- A furnace carriage travels up and down a column. If its drive overruns at the bottom, two fixed posts, 200 mm apart, must stop it. Design the post.
- Datum: the top face of the column's foot, an 18 mm steel plate that may be drilled through. A base plate closes it from below.
- The carriage's flat steel underside must stop 166.95 mm above the datum. It reaches 15 mm behind the post's axis and 12 mm in front of it.
- A sheet cover stands 18 mm in front of the axis.
- Worst case: the drive pushes down with its peak of 25 kN, the carriage's weight adds 3.3 kN, and one post is met first. That post takes 28.3 kN.
- Dry indoor air. Fitted with hand tools.
- 80 a year.

The post has to take 28.3 kN in compression and hold a set height. It is turned from C45 hexagon bar, 19.05 mm across flats, and the flats stay on for the spanner.

- **Length:** 166.95 mm from shoulder to top, so the height needs no setting.
- **Section:** the shoulder round the 12 mm hole is the smallest loaded area: 28,300 / (314 − 113) = 141 MPa, below the yield of post and plate. As a free-standing column the post has a slenderness of 2 x 167 / √(7,920 / 314) = 67, too stocky for Euler's formula. By Johnson's, with a yield of 305 MPa for normalised C45, it buckles at 314 x 305 x (1 − 305 x 67² / (4π² x 210,000)) = 80 kN, 2.8 times the load.
- **Top:** the corners reach 11 mm from the axis. The whole end therefore lies under the carriage, whichever way the hexagon points once tight.
- **Stud:** M12, 16 mm long, so it ends 2 mm short of the base plate. A relief of 9.4 x 3.5 mm under the shoulder lets it seat flat. The stud only holds the post in place; the load passes through the shoulder.

The model, in CadQuery:

```python
"""Lower stop."""

import math

import cadquery as cq

PL19 = 19.05
DECK = PL19
FOOT_T = 18  # faced after welding
FOOT_TOP = DECK + FOOT_T
LIFT = (-10, 950)
SADDLE_Z = (214, 493.4)
STOP_FLATS = 19.05
STOP_STUD = (12, 16)
STOP_RELIEF = (9.4, 3.5)

length = SADDLE_Z[0] + LIFT[0] - FOOT_TOP

(stud_d, stud_l), (relief_d, relief_l) = STOP_STUD, STOP_RELIEF

stud = (
    cq.Workplane("XY", origin=(0, 0, -stud_l))
    .circle(stud_d / 2)
    .extrude(stud_l - relief_l)
    .edges("<Z")
    .chamfer(1)
)
relief = cq.Workplane("XY").circle(relief_d / 2).extrude(-relief_l)

post = (
    cq.Workplane("XY")
    .polygon(6, STOP_FLATS / math.cos(math.pi / 6))
    .extrude(length)
    .union(relief)
    .union(stud)
)

result = post
```
